A ward robot wears a bell-shaped skirt over its power electronics, and the back half of it must come off from outside for service. Heights are from the floor, other sizes from the robot's upright centre line. The front half ends in the plane of the centre line, about 520 mm wide at 320 high, 410 at 660 and 440 at the hem, 216 high; it reaches 261 forward. Above, the bodice ends in an arc of 424 radius about a point 1,094 high. Threaded M4 inserts wait just behind the skin, 40 to each side at 245 high and 36 to each side at 657. A vented hatch, 149 square with 14.5 mm corners, sits in the middle at 545 high. Nothing may stand further back than 280. The yearly need is 50, and tooling has to stay cheap.

I repeat the front half's shape backward. It then reaches 261 mm, inside the limit of 280, and one form makes both halves. That suits vacuum forming at 50 a year; the sheet is flame-retardant ABS because of the electronics, 3.3 mm thick as formed.

The skirt narrows toward hem and waist, but a half shell pulled off backward has no undercut there. Only the edges at the side seams would run parallel to the pull, so they get 3 degrees of draft. The router then trims the hem, the side edges and the waist arc. Side and waist edges stand 0.3 mm back, which leaves a gap of 0.6 between neighbours that do the same.

The hatch gets an opening 150 mm square with 15 mm corners, 0.5 mm clear all round. Four 4.5 mm holes, drilled square to the skin, meet the inserts, so four M4 screws free the whole shell.

The part in CadQuery (millimetres):

```python
"""Rear skirt, drawn facing -y, the robot's front; it is fitted turned half round the upright centre line, z. Heights are from the floor."""

import math
import cadquery as cq

SIDES = (1, -1)  # left, right
SEAM = 0.3  # each shell stands back so far from a seam
CLEAR = {3: 3.4, 4: 4.5, 5: 5.5, 6: 6.6}  # clearance holes; a tapped hole is drawn at its thread's diameter
DRAFT = 3  # of the body shells at their parting
PARTING_PAST = 12  # the forming tool runs on so far behind the parting
BODY_ROWS = tuple((z, -half, half, -deep, deep, PARTING_PAST, full) for z, half, deep, full in [  # the back repeats the front
    (196, 140, 140, 2.8), (207, 190, 192, 2.8), (217, 220, 224, 2.8), (234, 245, 250, 2.8), (268, 259, 261, 2.8),
    (320, 260, 259, 2.8), (420, 248, 240, 2.8), (505, 232, 219, 2.8), (590, 216, 197, 2.8), (660, 205, 181, 2.8),
    (730, 200, 172, 2.9), (800, 199, 170, 2.9), (870, 199, 168, 2.9), (928, 198, 160, 2.9), (965, 196, 146, 2.9),
    (995, 185, 126, 2.9), (1016, 162, 104, 2.8), (1026, 130, 87, 2.5), (1031, 95, 68, 2.2), (1036, 55, 42, 2)])
BODY_WALL = 3.3
HEM_BOLT, SKIRT_BOLT = (40, 245), (36, 657)  # x, z of the screws in the rear shells
HEM_Z, WAIST_Z, WAIST_R = 216, 670, 424  # the waist seam is an arc, lowest at the centre
HATCH_Z = 545
HATCH = 150
HATCH_ROUND = 15


def tan(degrees):
    return math.tan(math.radians(degrees))


def even(rows, count):
    """Rows at even steps, on smooth curves through the given ones."""
    steps = [math.hypot(b[0] - a[0], max(abs(v - u) for u, v in zip(a[1:5], b[1:5]))) for a, b in zip(rows, rows[1:])]
    rates = [[(v - u) / h for u, v in zip(a, b)] for a, b, h in zip(rows, rows[1:], steps)]
    slopes = [rates[0], *([(p * k + q * h) / (h + k) for p, q in zip(a, b)] for a, b, h, k in zip(rates, rates[1:], steps, steps[1:])), rates[-1]]
    out = []
    for i in range(count):
        s, k = i * sum(steps) / (count - 1), 0
        while k < len(steps) - 1 and s > steps[k]:
            s, k = s - steps[k], k + 1
        t, h = s / steps[k], steps[k]
        weights = ((1 + 2 * t) * (1 - t) ** 2, t * t * (3 - 2 * t), t * (1 - t) ** 2 * h, t * t * (t - 1) * h)
        out.append([sum(w * v for w, v in zip(weights, values)) for values in zip(rows[k], rows[k + 1], slopes[k], slopes[k + 1])])
    return out


def spot(row, angle):
    z, x0, x1, y0, y1, mid, full = row
    c, s = math.cos(angle), math.sin(angle)
    r = (abs(c) ** full + abs(s) ** full) ** (-1 / full)
    return cq.Vector((x0 + x1) / 2 + (x1 - x0) / 2 * r * c, mid + (y1 - mid if s > 0 else mid - y0) * r * s, z)


def body_skin(wall=0, count=44):
    """A smooth solid along z through the body's rows, wall smaller all over: the side toward -y, with draft at its parting."""
    rows, rings = even(BODY_ROWS, count), []
    angles = [math.pi * k / 16 for k in range(16, 33)]
    for i, row in enumerate(rows):
        below, above, points = rows[max(i - 1, 0)], rows[min(i + 1, count - 1)], []
        for a in angles:
            point = spot(row, a)
            out = (spot(row, a + 0.01) - spot(row, a - 0.01)).cross(spot(above, a) - spot(below, a)).normalized()
            deep = row[5] - point.y
            point = point - out * (wall + tan(DRAFT) * deep * (1 - deep / (row[5] - row[3])))
            if i in (0, count - 1):
                point = cq.Vector(point.x, point.y, row[0] + (-wall if i else wall))
            points.append(point)
        curve = cq.Edge.makeSpline(points, parameters=list(range(len(points))))
        rings.append(cq.Wire.assembleEdges([curve, cq.Edge.makeLine(points[-1], points[0])]))
    return cq.Solid.makeLoft(rings)


def on_skin(solid, x, z):
    """The tangent plane where a line from the front first meets a skin."""
    line = cq.Edge.makeLine(cq.Vector(x, -400, z), cq.Vector(x, 0, z))
    first = min(line.intersect(solid).Vertices(), key=lambda v: v.Y)
    point = cq.Vector(first.X, first.Y, first.Z)
    normal = solid.facesIntersectedByLine((x, -400, z), (0, 1, 0))[0].normalAt(point)
    return cq.Plane(origin=point, normal=-normal if normal.y > 0 else normal)


body = body_skin()

# body shell, in front of the seam and above the hem
skirt = (
    cq.Workplane("XZ", origin=(0, -SEAM, HEM_Z))
    .rect(600, 900, centered=(True, False))
    .extrude(300)
    .intersect(cq.Workplane(obj=body))
    .cut(cq.Workplane(obj=body_skin(BODY_WALL)))
)

# waist
skirt = skirt.cut(
    cq.Workplane("XZ", origin=(0, 0, WAIST_Z + WAIST_R)).circle(WAIST_R + SEAM).extrude(300)
)

# hatch
skirt = skirt.cut(
    cq.Workplane("XZ", origin=(0, 0, HATCH_Z))
    .rect(HATCH, HATCH)
    .extrude(300)
    .edges("|Y")
    .fillet(HATCH_ROUND)
)

# screw holes, square to the skin
for x, z in (HEM_BOLT, SKIRT_BOLT):
    for s in SIDES:
        skirt = skirt.cut(
            cq.Workplane(on_skin(body, s * x, z))
            .workplane(offset=-8)
            .circle(CLEAR[4] / 2)
            .extrude(10)
        )

result = skirt
```
